Inside a small quadcopter, one part must guide and latch a 40 x 20 x 8 mm battery that customers slide in from the tail, and must also hold down the camera board and lens block beneath and ahead of it. With heights from the ground and y rearward from the centre, the pack lies from 9.3 to 17.3 mm high and from y = -18.2 to 21.8 and may swell by 0.6 mm; the board's top is at 7.1 mm and that of the 2.5 x 3 mm switch on it, at (-7.55, 12), at 8.3 mm, the lens block's top at 13.1 mm and its back at y = -19.3; four bosses for 1.2 x 4 mm screws end 17.9 mm high at (±12.5, ±6.6), and the upper shell begins at 19 mm. A screw well 4.7 mm across stands in each flank at (±13, -0.8). The board's three-wire lead climbs the left flank, where x is positive, at y = 3.5 and crosses over the pack, which it must not touch. At the tail a notch 8.8 mm wide, ending at y = 24.7 with 1.5 mm corner radii, leaves room for a release that a fingernail can lift; 200,000 a year.

The latch has to flex at every battery change, and the rest is thin walls, so I mould it all in ABS about 1 mm thick.

The bay is 20.6 mm wide, with its roof at 17.9 mm to leave the pack 0.6 mm for swelling. Two chevron straps cross it and end in the screw ears. A deck between them, with a fence at its left edge, keeps the board's lead off the pack. Pips under the floor reach the camera board, and a front wall stops the pack and backs the lens block. A 5 mm tab sits 0.05 mm over the block. The floor's underside is at 8.3 mm, just where the board's switch ends, which would leave nothing for solder or tolerance. A pocket there, 3.5 mm long and open at the floor's edge, gives the switch a gap of 0.2 mm and leaves 0.8 mm of floor over it.

The tongue is 8 mm wide, 1 mm thick and springs over about 15 mm. Its pad presses 0.6 mm onto the pack, and a square catch drops 1 mm behind it. Release needs 1.6 mm of lift in all, a root strain of 1.5 x 1 x 1.6 / 15², about 1%. A pack swollen by 0.6 mm makes that 2.2 mm and about 1.5%, near the most that ABS takes again and again, so such a pack should be replaced. The tongue's corners follow the notch's radius.

The floor is open under the straps, deck and tongue, so a plain two-plate mould forms them.

CAD program (CadQuery, mm):

```python
"""Battery cage."""

import math
import cadquery as cq

SEAM = 19  # the shells meet here
WALL = 1.1
SIDES = (1, -1)
REAR_WALL = 18.8
TAIL_TOP = SEAM + 0.3
TAIL_NOTCH_R = 1.5  # in the notch's corners and on those of the tongue that lies in it
LENS_Z = 10.1
LENS_BASE = 6
LENS_SEAT = -21.4
LENS_BACK = -19.3
SMALL_CLEAR_D = 1.35
CAGE_SCREW_X, CAGE_SCREW_Y, CAGE_EAR_X = 12.5, 6.6, 13.6
CAGE_SCREWS = [(side * CAGE_SCREW_X, end * CAGE_SCREW_Y) for side in SIDES for end in SIDES]
CELL_W, CELL_L, CELL_T, CELL_Y, CELL_Z = 20, 40, 8, 1.8, 9.3
BAY_PLAY, HEAD_ROOM, END_PLAY = 0.3, 0.6, 0.15  # on each side of the pack, over it for its swelling, and at each end
BAY_X, BAY_FRONT, STRAP_Z = CELL_W / 2 + BAY_PLAY, CELL_Y - CELL_L / 2 - END_PLAY, CELL_Z + CELL_T + HEAD_ROOM
CAGE_T, LEG_DRAFT, STRAP_W, STRAP_SWEEP, RAIL_TOP, STOP_W, NOSE_TAB_W = 1, 0.085, 3.6, 2.5, 11.3, 11.6, 5  # thicknesses and heights
NOSE_TAB_Z = LENS_Z + LENS_BASE / 2 + 0.05
RAILS_Y = [(-10.6, -3.4), (1.9, 9.9)]  # the flank screws' wells stand between them
DECK_X = -5.6
FENCE_END = 5
TONGUE_W, CATCH_Y, CATCH_L = 8, CELL_Y + CELL_L / 2 + END_PLAY, 2.4
CATCH_DEPTH, CATCH_RAMP, PAD_PRESS = 1, 35, 0.6  # the tongue's pad bears on the pack, and the square catch reaches so far below it
BOARD_T = 0.6
CAMERA_Z = 6.5
CAMERA_RESTS = [(side * 7.6, 16) for side in SIDES]
CAMERA_PIPS = CAMERA_RESTS + [(side * 7.9, -11.2) for side in SIDES]  # the cage holds the board down here
SWITCH_X, SWITCH_Y, SWITCH_GAP = -7.55, 12, 0.2  # the switch on the board is as high as the floor's underside, so a pocket gives it this gap


def post(d, tip, root, draft=1.0):
    """A round boss or core pin along z: d across at the height tip, wider by its draft toward root."""
    grown = d / 2 + abs(root - tip) * math.tan(math.radians(draft))
    return (
        cq.Workplane("XZ")
        .polyline([(0, tip), (d / 2, tip), (grown, root), (0, root)])
        .close()
        .revolve(360, (0, 0, 0), (0, 1, 0))
    )


def loop(outline, z=0):
    """An outline as a closed wire at the height z."""
    return cq.Wire.makePolygon([cq.Vector(x, y, z) for x, y in outline], close=True)


def prism(outline, tip, root, draft=1.0):
    """An outline at the height tip, drawn to root and wider there by its draft."""
    small = loop(outline, tip)
    grown = abs(root - tip) * math.tan(math.radians(draft))
    large = small.offset2D(grown, "intersection")[0].moved(cq.Location(cq.Vector(0, 0, root - tip)))
    return cq.Workplane(obj=cq.Solid.makeLoft([small, large], True))


def rectangle(x0, x1, y0, y1):
    return [(x0, y0), (x1, y0), (x1, y1), (x0, y1)]


def flipped(outline, side):
    return [(side * x, y) for x, y in outline][::side]


def strap(y):
    """A chevron from one screw ear to the other, its point toward the nose."""
    knee, half = BAY_X - 0.8, STRAP_W / 2
    upper = [(CAGE_EAR_X, y + half), (knee, y + half), (0, y + half - STRAP_SWEEP), (-knee, y + half), (-CAGE_EAR_X, y + half)]
    return upper + [(x, v - STRAP_W) for x, v in upper[::-1]]


def cage_tower():
    """The room under the straps, the deck and the tongue; the floor is open there, so a plain two-plate mould makes the cage."""
    under = lambda outline: prism(outline, STRAP_Z, CELL_Z - 3, 3)
    room = under(rectangle(DECK_X, CAGE_EAR_X - 0.2, -CAGE_SCREW_Y - 1, FENCE_END + 0.3))
    for end in SIDES:
        room = room.union(under(strap(end * CAGE_SCREW_Y)))
    return room.union(under(rectangle(-TONGUE_W / 2, TONGUE_W / 2, FENCE_END, CATCH_Y + CATCH_L + 3)))


def tongue():
    """The ramp rides over the pack and the square face drops behind it; a fingernail lifts the round lip to let it go."""
    pad, tip, back = CELL_Z + CELL_T - PAD_PRESS, CATCH_Y + CATCH_L, STRAP_Z + CAGE_T
    catch, slope = pad - CATCH_DEPTH, math.tan(math.radians(CATCH_RAMP))
    side = [
        (FENCE_END, STRAP_Z), (CATCH_Y - 3.5, STRAP_Z), (CATCH_Y - 1.5, pad), (CATCH_Y, pad), (CATCH_Y, catch),
        (CATCH_Y + 0.4, catch), (tip, catch + (CATCH_L - 0.4) * slope), (tip, back), (FENCE_END, back),
    ]
    # round corners let it rise and fall clear of the tail plate
    plan = cq.Workplane("XY").box(TONGUE_W, 2 * tip, TAIL_TOP, centered=(True, True, False)).edges("|Z").fillet(TAIL_NOTCH_R)
    return (
        cq.Workplane("YZ")
        .polyline(side)
        .close()
        .extrude(TONGUE_W / 2, both=True)
        .edges("|X and >Y")
        .fillet(0.5)
        .intersect(plan)
    )


floor, rear, lean = CELL_Z - CAGE_T, REAR_WALL - WALL - 0.3, 0.06
inner, outer, nose = BAY_X + LEG_DRAFT, BAY_X + CAGE_T - LEG_DRAFT, LENS_BACK + lean  # at the floor
(first, second), (third, last) = RAILS_Y
tower = cage_tower()

legs = prism(flipped(rectangle(inner, outer, first, second), -1), floor, STRAP_Z, 0.51)
for side, y0, y1 in [(-1, third, last), (1, first, -CAGE_SCREW_Y + STRAP_W / 2 - 0.1), (1, CAGE_SCREW_Y - STRAP_W / 2, last)]:
    legs = legs.union(prism(flipped(rectangle(inner, outer, y0, y1), side), floor, STRAP_Z, 0.51))
legs = legs.intersect(tower)
legs = legs.union(prism(rectangle(inner - 0.02, outer + 0.02, third + lean, FENCE_END), RAIL_TOP, STRAP_Z, 0.55))  # the fence

half = [(6.5, nose), (outer, first - 0.5), (outer, second), (BAY_X, second), (BAY_X, third), (outer, third), (outer, last + 0.1), (8.8, last + 0.6), (8.8, rear)]
cage = prism(half + [(-x, y) for x, y in half[::-1]], CELL_Z, floor)
for y0, y1 in RAILS_Y:
    for side in SIDES:
        cage = cage.union(prism(flipped(rectangle(BAY_X + 0.04, outer - 0.04, y0 + lean, y1 - lean), side), RAIL_TOP, CELL_Z - 0.1))
cage = cage.cut(tower)
cage = cage.cut(prism(rectangle(-outer, SWITCH_X + 1.5, SWITCH_Y - 1.75, SWITCH_Y + 1.75), floor + SWITCH_GAP, floor - 1))  # the switch's pocket runs out through the floor's edge
cage = cage.union(legs)

# the battery's stop, which also backs the lens block; it leans forward, as draft
stop = [
    loop(rectangle(forward - STOP_W / 2, STOP_W / 2 - forward, nose - forward, BAY_FRONT - forward), z)
    for z, forward in ((CELL_Z - 0.1, 0), (NOSE_TAB_Z + CAGE_T, lean))
]
cage = cage.union(cq.Workplane(obj=cq.Solid.makeLoft(stop, True)))
cage = cage.union(prism(rectangle(-NOSE_TAB_W / 2, NOSE_TAB_W / 2, LENS_SEAT - 0.4, nose + 0.2), NOSE_TAB_Z + CAGE_T, NOSE_TAB_Z))  # the nose tab holds the block down
for x, y in CAMERA_PIPS:
    cage = cage.union(post(1.3, CAMERA_Z + BOARD_T, floor + 0.1, 2).translate((x, y, 0)))

deck = [
    (DECK_X, -CAGE_SCREW_Y - 1), (BAY_X, -CAGE_SCREW_Y - 1), (BAY_X, third), (BAY_X + CAGE_T, third),
    (BAY_X + CAGE_T, FENCE_END + 0.3), (DECK_X, FENCE_END + 0.3),
]
top = (
    cq.Sketch()
    .face(loop(strap(CAGE_SCREW_Y)))
    .face(loop(strap(-CAGE_SCREW_Y)))
    .vertices("<X or >X")
    .fillet(0.8)
    .reset()
    .face(loop(deck))
    .clean()
)
cage = cage.union(cq.Workplane("XY", origin=(0, 0, STRAP_Z)).placeSketch(top).extrude(CAGE_T, taper=1))
for x, y in CAGE_SCREWS:
    cage = cage.cut(post(SMALL_CLEAR_D, STRAP_Z, STRAP_Z + CAGE_T).translate((x, y, 0)))
cage = cage.union(tongue())

result = cage
```
